- Job: cover the palm side of the index finger in a powered glove, and guide the tendon that closes the finger.
- Datum: the knuckle's axis, measured along the finger. The other joints lie at 41 and 65 mm, and the finger ends at 83 mm.
- Finger: 24 mm wide at 41 mm, 18 mm wide at 74 mm.
- Motion: the middle joint bends up to 90 degrees, the end joint up to 60. The strip's middle sits turned 31 degrees from the plane in which they bend, toward the middle finger.
- Tendon: 0.5 mm line along the middle of the strip, tied at the fingertip. It pulls 36 N in use and about 85 N at worst.
- Tendon's crimp: 1.8 x 4 mm, from 67 to 71 mm. It must be reachable from outside.
- Fingertip lining: four 1.2 mm lacing holes, at 76.5 mm (2.2 mm either side of the middle) and at 75.5 mm (6.2 mm either side).
- A leather back laps 6 mm over both long edges, less at the tip, and is sewn on. The glove's palm is sewn on near 4 mm.
- Dry skin contact; 200 a year.

The strip must shorten as the finger curls, yet hold the tendon down. I use 1.5 mm leather, cut flat and shaped damp on a finger last, because its slots need no hem.

Ten slots, 1.8 mm wide at 5.5 mm pitch along the edges, leave nine bands. Because the slots fan, the bands are narrower over the tendon: about 3.2 mm near the root, and 3.7 mm at the last. Closing the slots gives 18 mm of shortening, and the bands bunch for the rest. Each slot turns 1.5 degrees more than the last, to follow the finger's curve.

The slots stop 7 mm short of both long edges. That leaves a rail for the 6 mm lap, with 1 mm to spare.

Past the last slot, a 24 degree wedge opens a window over the crimp, so a tendon can be changed without opening a seam. Beyond it the leather closes into a cap with the four lacing holes, and the tendon pulls on the cap and its lining together.

The model, in CadQuery:

```python
"""Index strip."""

import math
import cadquery as cq

LEATHER = 1.5
ALLOWANCE = 6
SLEEVE_ROWS = [(29, -14, 14, -12.5, 13, 2.3, -3), (41, -14.5, 14.5, -12.5, 14, 2.3, -2.5), (54, -14, 14, -9.5, 15.5, 2.3, 0), (66, -12.5, 12.5, -4.5, 18, 2.2, 4),
               (76, -11, 11, 1, 20.5, 2.1, 8.5), (85, -9.5, 9.5, 6.5, 22, 2, 13)]
ROOT_ROWS = {"middle": [(-7, -14, 20, -12.5, 14.8, 2.6, -3), (7, -15, 17.5, -12.5, 14.3, 2.5, -3), (19, -14, 13.5, -12.5, 13, 2.3, -3)],
             "index": [(1, -12, 12.5, -10.8, 13.5, 2.1, -3), (19, -14, 14.5, -12.3, 12.7, 2.1, -3)]}
TIP_DOME = 8
ROOT_START = 4
BANDS, BAND_PITCH, FIRST_SLOT, SLOT_W, SLOT_FAN, WINDOW_FAN = 9, 5.5, 20, 1.8, 1.5, 24
SEAM_DROP, RAIL_W, STRIP_IN = 3.5, ALLOWANCE + 1, 0.7
LAP_TAPER = (62, 85, 0.35)  # between these places the lap narrows to that share, as it runs round the tip
LACE_D, LACE_HOLES = 1.2, [(x, side * y) for x, y in ((76.5, 2.2), (75.5, 6.2)) for side in (-1, 1)]


def section(x, y0, y1, z1, n, mid):
    """The outline across X at x, above mid: y0 to y1 wide at height mid, up to z1 high. n: 2 an ellipse, 4 nearly square."""
    y, half, high = (y0 + y1) / 2, (y1 - y0) / 2, z1 - mid
    turns = [k * math.pi / 400 for k in range(401)]
    rise = [math.sin(t) ** (2 / n) if 0 < k < 400 else 0 for k, t in enumerate(turns)]
    fine = [cq.Vector(x, y + half * math.copysign(abs(math.cos(t)) ** (2 / n), math.cos(t)), mid + high * r) for t, r in zip(turns, rise)]
    run = [0]
    for a, b in zip(fine, fine[1:]):
        run.append(run[-1] + (b - a).Length)
    points = [fine[0]]
    for k in range(1, 12):
        s = run[-1] * k / 12
        i = sum(r <= s for r in run) - 1
        points.append(fine[i] + (fine[i + 1] - fine[i]) * ((s - run[i]) / (run[i + 1] - run[i])))
    points.append(fine[-1])
    tangents = [cq.Vector(0, 0, end * run[-1] / 12) for end in (1, -1)]
    return cq.Edge.makeSpline(points, tangents=tangents, parameters=[float(k) for k in range(13)], scale=False)


def even(rows, count=24):
    """Rows at even steps, on curves that pass through the given ones and never overshoot them."""
    steps = [math.hypot(b[0] - a[0], max(abs(v - u) for u, v in zip(a[1:5], b[1:5]))) for a, b in zip(rows, rows[1:])]
    rates = [[(v - u) / h for u, v in zip(a, b)] for a, b, h in zip(rows, rows[1:], steps)]
    slopes = [rates[0], *([2 * p * q / (p + q) if p * q > 0 else 0 for p, q in zip(a, b)] for a, b in zip(rates, rates[1:])), rates[-1]]
    out = []
    for i in range(count):
        s, k = i * sum(steps) / (count - 1), 0
        while k < len(steps) - 1 and s > steps[k]:
            s, k = s - steps[k], k + 1
        t, h = s / steps[k], steps[k]
        out.append([(1 + 2 * t) * (1 - t) ** 2 * a + t * (1 - t) ** 2 * h * p + t * t * (3 - 2 * t) * b + t * t * (t - 1) * h * q for a, b, p, q in zip(rows[k], rows[k + 1], slopes[k], slopes[k + 1])])
    return out


def inset(row, before, after, wall):
    """The row that lies one wall inside, measured square to the surface."""
    def reach(r, y, z):  # how far the section reaches toward a corner
        q = r[5] / (r[5] - 1)
        return y * (r[1] + r[2]) / 2 + z * r[6] + (abs(y * (r[2] - r[1]) / 2) ** q + abs(z * (r[4 if z > 0 else 3] - r[6])) ** q) ** (1 / q)

    depth = lambda a, b: wall * math.hypot(1, (b - a) / (after[0] - before[0]))
    sizes = [row[0], *(row[i] + depth(before[i], after[i]) * (1 if i % 2 else -1) for i in range(1, 5))]
    corners = [(y * math.sqrt(0.5), z * math.sqrt(0.5)) for y in (-1, 1) for z in (-1, 1)]
    low, high = 2, 8
    for _ in range(20):  # the fullness at which no corner is thicker than the wall
        n = (low + high) / 2
        thick = any(reach(row, *c) - reach((*sizes, n, row[6]), *c) > depth(reach(before, *c), reach(after, *c)) for c in corners)
        low, high = (n, high) if thick else (low, n)
    return (*sizes, n, row[6])


def laid(rows, wall, dome):
    """The rows of a body, or of the room inside its wall. dome: the depth over which its far end closes."""
    if wall:
        rows = even(rows, 12)
        rows = [inset(row, rows[max(k - 1, 0)], rows[min(k + 1, len(rows) - 1)], wall) for k, row in enumerate(rows)]
        rows = [(rows[0][0] - 0.3, *rows[0][1:]), *rows[1:]]
    last = rows[-1]
    rows = [row for row in rows if row[0] < last[0] - dome - 0.5]
    before = rows[-1]
    for f in (1, 0.97, 0.9, 0.8, 0.65, 0.5, 0.3, 0.12):
        x = last[0] - dome + (dome - wall) * math.sqrt(1 - f * f)
        _, y0, y1, z0, z1, n, mid = (u + (v - u) * (x - before[0]) / (last[0] - before[0]) for u, v in zip(before, last))
        y = (y0 + y1) / 2
        rows.append((x, y + (y0 - y) * f, y + (y1 - y) * f, mid + (z0 - mid) * f, mid + (z1 - mid) * f, n, mid))
    return even(rows, 32)


def skirted(rows, wall, dome, depth):
    """The upper half of a body, drawn straight on past its widest line by depth."""
    sections = []
    for x, y0, y1, _, z1, n, mid in laid(rows, wall, dome):
        crown = section(x, y0, y1, z1, n, mid)
        corners = [cq.Vector(x, y0, mid), cq.Vector(x, y0, mid - depth), cq.Vector(x, y1, mid - depth), cq.Vector(x, y1, mid)]
        sections.append(cq.Wire.assembleEdges([crown, *(cq.Edge.makeLine(a, b) for a, b in zip(corners, corners[1:]))]))
    return cq.Workplane(obj=cq.Solid.makeLoft(sections))


def lap_share(x):
    start, end, least = LAP_TAPER
    f = min(max((x - start) / (end - start), 0), 1)
    return 1 - (1 - least) * f * f * (3 - 2 * f)


def seam(x):
    """The height at x of the edge of a finger's strip."""
    rows = even(ROOT_ROWS["middle"] + SLEEVE_ROWS, 60)
    k = min(max(sum(r[0] <= x for r in rows), 1), len(rows) - 1)
    a, b = rows[k - 1], rows[k]
    return a[6] + (b[6] - a[6]) * (x - a[0]) / (b[0] - a[0]) - SEAM_DROP * lap_share(x)


def across(x):
    """The frame on the strip's edge at x whose Y runs along the slot there."""
    return cq.Location(cq.Vector(x, seam(x), 0), cq.Vector(0, 0, 1), SLOT_FAN * max(x - FIRST_SLOT, 0) / BAND_PITCH)


def sleeve_outline():
    """The side view of the slotted strip."""
    start, end = ROOT_START, SLEEVE_ROWS[-1][0] + 4
    edge = [(x, seam(x)) for x in (start + (end - start) * k / 16 for k in range(17))]
    slots = [across(FIRST_SLOT + k * BAND_PITCH) * cq.Location(cq.Vector(0, RAIL_W + SLOT_W / 2, 0)) for k in range(BANDS + 1)]
    fanned = slots[-1] * cq.Location(cq.Vector(0, 0, 0), cq.Vector(0, 0, 1), -WINDOW_FAN)
    return (
        cq.Sketch()
        .spline(edge)
        .segment(edge[-1], (end, 30))
        .segment((end, 30), (start, 30))
        .segment((start, 30), edge[0])
        .assemble()
        .push([slot * cq.Location(cq.Vector(0, 15, 0)) for slot in [*slots, fanned]])
        .slot(30, SLOT_W, 90, mode="s")
        .reset()
        # the window under the cap
        .push([slots[-1]])
        .polygon([(0, 0), (30 * math.tan(math.radians(WINDOW_FAN)), 30), (0, 30), (0, 0)], mode="s")
        .reset()
    )


rows = [(x, y0 + STRIP_IN, y1 - STRIP_IN, z0, z1, n, mid) for x, y0, y1, z0, z1, n, mid in ROOT_ROWS["index"] + SLEEVE_ROWS]
outline = cq.Workplane("XZ").placeSketch(sleeve_outline()).extrude(30, both=True)
lace_holes = (
    cq.Workplane("XY", origin=(0, 0, SLEEVE_ROWS[-1][6]))
    .pushPoints(LACE_HOLES)
    .circle(LACE_D / 2)
    .extrude(30)
)

result = (
    skirted(rows, 0, TIP_DOME, ALLOWANCE + 2)
    .cut(skirted(rows, LEATHER, TIP_DOME, ALLOWANCE + 4))
    .intersect(outline)
    .cut(lace_holes)
)
```
